A forearm rest swivels on top of a square tube, and this part joins the two. The datum is the tube's axis, which is also the swivel axis, at the underside of the rest's sheet-metal foot. The tube is 20 mm square and ends 23 mm below; M4 screws pass through it from the inner side at 35 and 69 mm below. An 8 mm pin hangs from the foot, with its clip 18.5 mm down, and runs in two bushes, 10 mm outside with 1 mm flanges. A 4 mm dowel, 11.5 mm from the axis on the inner side, limits the swivel. The worst load is 100 N sideways, 67 mm above the datum. Five a year.

The pin has to stand over the middle of the tube, yet the screws come through its side. So the part is an inverted L, milled from 6061: a head over the tube's end and a shank down its outer face.

The head is 16 mm thick. With two 1 mm flanges and 0.5 mm of play, that fills the 18.5 mm above the clip. A 10 mm bore takes both bushes, and a 4 mm hole beside it holds the dowel.

The shank is 6 mm thick and 18 mm wide, and the part is 80 mm tall, so both M4 threads lie well inside it. They are cut in the shank itself, which saves nuts. The worst section is at the upper thread: 100 N × (67 + 35) mm = 10.2 N m on the 14 mm left beside the hole gives about 121 MPa, less than half of what 6061-T6 yields at.

CAD program (build123d, mm):

```python
"""Rest post. Z = 0 is the top of its head, one bush flange (1 mm) below the underside of the rest's foot; +X points to the tube's outer side."""

from build123d import *

X = Vector(1, 0, 0)
Z = Vector(0, 0, 1)
DOWEL_D = 4
RAIL_BAR = 20
BUSH_D = 10
TUBE_W = RAIL_BAR
POST_BOLTS = (540, 574)
REST_POST_TOP, REST_POST_LEN, REST_POST_HEAD, REST_POST_SHANK, SWIVEL_PIN_R = 608, 80, 16, 6, 11.5


def panel(x0, x1, y0, y1, radius=0, mode=Mode.ADD):
    with Locations(((x0 + x1) / 2, (y0 + y1) / 2)):
        RectangleRounded(x1 - x0, y1 - y0, radius, mode=mode) if radius else Rectangle(x1 - x0, y1 - y0, mode=mode)


def drill(at, way, diameter, depth, mode=Mode.SUBTRACT):
    with Locations(Plane(tuple(at), z_dir=way)):
        Cylinder(diameter / 2, depth, align=(Align.CENTER, Align.CENTER, Align.MIN), mode=mode)


face, back = TUBE_W / 2, TUBE_W / 2 + REST_POST_SHANK
with BuildPart() as p:
    with BuildSketch(Plane.XZ):
        panel(-16, back, -REST_POST_HEAD, 0)
        panel(face, back, -REST_POST_LEN, 0)
    extrude(amount=9, both=True)
    drill((0, 0, 0), -Z, BUSH_D, REST_POST_HEAD)
    drill((-SWIVEL_PIN_R, 0, 0), -Z, DOWEL_D, REST_POST_HEAD)
    for z in POST_BOLTS:
        drill((back, 0, z - REST_POST_TOP), -X, 4, REST_POST_SHANK)

result = p.part
```
